- Steering crank of a small robot: it swings 17.5 degrees each way and moves one front wheel's toe link. A drag link ties it to its twin.
- Datum: pivot axis, underside at zero. The lever points along −y.
- Pivot: a sleeve 10.06 mm outside; 27 mm free between its flange and a shim.
- Toe link: M4 stud at y −24, its 8 mm flange seated 6 mm up. The 9 mm cup above it swings about a ball whose centre is 12 mm up. Washer and nut underneath.
- Drag link: below, its middle 1.75 mm under the crank, on a pivot screw at y −15 whose 4 mm thread is 10 mm long.
- On one of the two, an overload arm 22 mm across sits on top. Its underside is a V with 35 degree slopes, its ridge along y and 9 mm up, pressed down by 90 N. Its bore is 14.4 mm.
- Full lock: the lever's side meets a fixed face 11.7 mm from the axis, which lies beyond y −20.5.
- Kerb strike: 470 N sideways from the toe link, 750 N back from the drag link.
- 60 a year; one shape for both sides.

The kerb strike sizes the lever. Between toe stud and drag screw the moment peaks at 470 × 9 = 4.2 N m. I make the arm 20 mm wide there and up to 10 mm high, with a section modulus of about 410 mm³, which gives 10 MPa. The 10 mm also gives the pivot screw its full grip. Both holes see about 19 MPa of bearing pressure on average, which even PA12 would take.

But neither link pulls in the lever's own plane. The toe ball is 9 mm above the middle of the 6 mm tip, and twists it with 470 × 9 = 4.2 N m. At the edge of the stud's flange the tip is 15.6 mm wide, and the shear there is about 29 MPa. That equals 50 MPa of tension, and PA12 breaks at about 48. The drag link tilts its screw, which brings the pressure at the mouth of the hole up to about 95 MPa. So in PA12 the crank would fail the kerb strike. I make it of aluminium AlSi10Mg, printed from powder, which yields at about 230 MPa and so takes both. It weighs about 13 g, where PA12 would weigh 5.

The 3.3 mm drag hole is tapped M4, since a screw for plastics can't cut its thread in aluminium. I ask the drag link's designer for pivot screws with an M4 machine thread 10 mm long and the same shoulder, set with threadlocker. They should be of class 12.9, as the link bends them with 750 × 1.75 = 1.3 N m at the crank's face.

The arm's top slopes at 35 degrees like the V, so the overload arm can ride up over it. At the tip the height drops to 6 mm, to seat the stud and leave a 10.5 mm wide way for the cup. The tip's 4.5 mm radius meets the stop at exactly 17.5 degrees.

A 14 mm hub, 26.7 mm long, guides the overload arm and leaves 0.3 mm of end play. The shape suits printing from powder at 60 a year: it stands on its underside, and nothing overhangs. That face has stock too, and is milled flat once the crank is cut off its plate. Only the bore needs accuracy, so it is printed with stock and reamed to 10.04 mm, to grip the sleeve by 0.02 mm. A 10 mm bore would grip it by 0.06 mm, which would overstrain the hub. The model below shows the finished crank, but with the drag hole at its 3.3 mm core.

The part in CadQuery (millimetres):

```python
"""Bellcrank, of aluminium AlSi10Mg printed from powder."""

import math
import cadquery as cq

PLAY = 0.3  # beside printed pieces that move
LEAD_IN = 0.4
STUD_D = 4
LEVER_W = 9
STUD_ROOM = 10.5
CRANK_Z = 91
CRANK_T = 6
CRANK_ARM = 24
DRAG_ARM = 15
LINK_GRIP = 10
CRANK_GABLE = 2.5  # a crank's arm has the section of the saver's V, this much higher; the saver's lever rides up over it
CRANK_BORE = 10.04  # reamed, to grip the 10.06 sleeve without overstraining the hub
CRANK_HUB = 14
CLIP_Z = 119
SHIM_T = 1
CAM_R = 11
CAM_RIDGE = 9
CAM_SLOPE = 35
CORE4 = 3.3


def both_ways(half):
    """An outline's points, from those on one side of its middle."""
    return [*half, *[(-a, b) for a, b in reversed(half)]]


def saver_cam(far, crest=0):
    """The section under or over the saver's V, out to the height far."""
    wide, rise = CAM_R + 1, math.tan(math.radians(CAM_SLOPE))
    flank = [(wide, far), (wide, CAM_RIDGE - wide * rise)]
    if crest:
        return both_ways([*flank, (crest, CAM_RIDGE - crest * rise)])
    return [*flank, (0, CAM_RIDGE), *[(-x, z) for x, z in reversed(flank)]]


CRANK_HUB_L = CLIP_Z - SHIM_T - CRANK_Z - PLAY

# for the saver arm
room = (
    cq.Workplane("XY")
    .circle(CAM_R + PLAY)
    .extrude(CAM_RIDGE + 1)
    .intersect(
        cq.Workplane("XZ")
        .polyline(saver_cam(CAM_RIDGE + 1, 0.5))
        .close()
        .extrude(2 * CAM_R, both=True)
    )
)

lever = (
    cq.Workplane("XY")
    .center(0, -CRANK_ARM / 2)
    .slot2D(CRANK_ARM + LEVER_W, LEVER_W, 90)
    .extrude(CRANK_T)
)
web = (
    cq.Workplane("XY")
    .polyline(both_ways([(LEVER_W / 2, 1 - CRANK_ARM), (CAM_R - 1, -DRAG_ARM - 3), (CAM_R - 1, 0)]))
    .close()
    .extrude(LINK_GRIP)
)
gable = (
    cq.Workplane("XZ", origin=(0, 0, CRANK_GABLE))
    .polyline(saver_cam(-CRANK_GABLE))
    .close()
    .extrude(2 * CRANK_ARM, both=True)
)
# for the toe link
link_room = (
    cq.Workplane("XY", origin=(0, -CRANK_ARM, CRANK_T))
    .slot2D(2 * CAM_R + STUD_ROOM, STUD_ROOM)
    .extrude(LINK_GRIP - CRANK_T)
)
hub = (
    cq.Workplane("XY")
    .circle(CRANK_HUB / 2)
    .extrude(CRANK_HUB_L)
    .faces(">Z")
    .edges()
    .chamfer(LEAD_IN)
)

crank = (
    cq.Workplane("XY")
    .circle(CAM_R)
    .extrude(CAM_RIDGE)
    .union(lever)
    .union(web)
    .intersect(gable)
    .cut(link_room)
    .cut(room)
    .union(hub)
)

# the hub's bore, with a lead-in at its mouth
crank = (
    crank.cut(cq.Workplane("XY").circle(CRANK_BORE / 2).extrude(CRANK_HUB_L))
    .edges(cq.selectors.BoxSelector((-6, -6, -1), (6, 6, 1), boundingbox=True))
    .chamfer(LEAD_IN)
)

crank = crank.cut(
    cq.Workplane("XY").center(0, -CRANK_ARM).circle((STUD_D + 0.1) / 2).extrude(CRANK_T)
)
# the drag hole's core, which is tapped M4 after printing
crank = crank.cut(
    cq.Workplane("XY").center(0, -DRAG_ARM).circle(CORE4 / 2).extrude(LINK_GRIP)
)

result = crank
```
